One person lifts a 5.2 kg drone by its two sides, with the propellers stopped. At the middle of each side a rod runs along the inside of the propeller guard; this part gives the fingers a hold there. It also joins the two guard strips that meet at that point.

Datum: the seam between the strips, at mid-height on their inner face.

- Strips: 20 mm high, one 2.5 mm and one 2 mm thick, with a 0.4 mm gap between them.
- Each strip has two 2.5 mm holes for 2.2 mm thread-forming screws 9.5 mm long, 12.5 mm from the seam and 6.3 mm above and below the middle.
- Rod: 6 mm across, its axis 4 mm inboard of the strips. It is free for 148 mm each way from the seam, and is pushed through the part before its ends are fitted.
- Load: 25 N upward.
- Dry hangar, bare or gloved hands.
- 80 a year.

Fingers need a rounded, ribbed body, while the guard needs a flat face across its seam. The part is therefore a lobed round bar, cut flat 4 mm from the rod's axis. It is printed in PA12 on that flat back, which suits a curved shape at 80 a year.

It is 100 mm long, enough for four fingers, with four lobes of 11 mm radius and waists of 9.5 mm. The 6.5 mm bore slides over the rod and has a small lead-in at each end.

Four pilot holes, 1.7 mm across and 9 mm deep, take the screws. They lie 12.5 mm from the middle, under the crests of the two inner lobes, where the body is thickest. At 6.3 mm above and below the rod's axis they clear the bore by 2.2 mm. With two screws in each strip, the grip holds both in line. A shallow groove runs round the middle.

The model, in CadQuery:

```python
"""Grip. A finger grip on the side rod; its flat back bridges the seam between two guard quarters.

The origin lies on the rod's axis at the grip's middle, 4 mm inboard of the brief's datum; x points out to the strips, y along the rod and z up.
"""

import cadquery as cq

PRINT_PLAY = 0.5
PILOT_HOLE = 1.7
ROD_D = 6
ROD_OFF = 4
GRIP_L, GRIP_R, GRIP_WAIST, GRIP_LOBES, GRIP_SCREW_Y, GRIP_SCREW_Z = 100, 11, 9.5, 4, 12.5, 6.3
SEAM_W = 0.8
SEAM_DEEP = 0.5


def corners(x, y, centre=(0, 0)):
    return [(centre[0] + a * x, centre[1] + b * y) for a, b in ((1, 1), (-1, 1), (-1, -1), (1, -1))]


pitch, bore = GRIP_L / GRIP_LOBES, (ROD_D + PRINT_PLAY) / 2
waves = [(GRIP_R if k % 2 == 0 else GRIP_WAIST, (pitch - GRIP_L + k * pitch) / 2) for k in range(2 * GRIP_LOBES - 1)]
grip = (
    cq.Workplane("XY")
    .spline([(GRIP_WAIST - 2, -GRIP_L / 2), (GRIP_R - 1, 3 - GRIP_L / 2), *waves, (GRIP_R - 1, GRIP_L / 2 - 3), (GRIP_WAIST - 2, GRIP_L / 2)])
    .lineTo(bore + 0.3, GRIP_L / 2)
    .lineTo(bore, GRIP_L / 2 - 0.5)
    .lineTo(bore, 0.5 - GRIP_L / 2)
    .lineTo(bore + 0.3, -GRIP_L / 2)
    .close()
    .revolve(360, (0, 0), (0, 1))
)

# the seam round its middle
seam_r = waves[GRIP_LOBES - 1][0] - SEAM_DEEP
seam = cq.Workplane("XZ").circle(seam_r + 2 * SEAM_DEEP + 1).circle(seam_r).extrude(SEAM_W / 2, both=True)
grip = grip.cut(seam)

back = cq.Workplane("YZ", origin=(ROD_OFF, 0, 0))
grip = grip.cut(back.rect(2 * GRIP_L, 4 * GRIP_R).extrude(2 * GRIP_R))

pilots = (
    cq.Workplane("YZ", origin=(ROD_OFF, 0, 0))
    .pushPoints(corners(GRIP_SCREW_Y, GRIP_SCREW_Z))
    .circle(PILOT_HOLE / 2)
    .extrude(-9)
)

result = grip.cut(pilots)
```
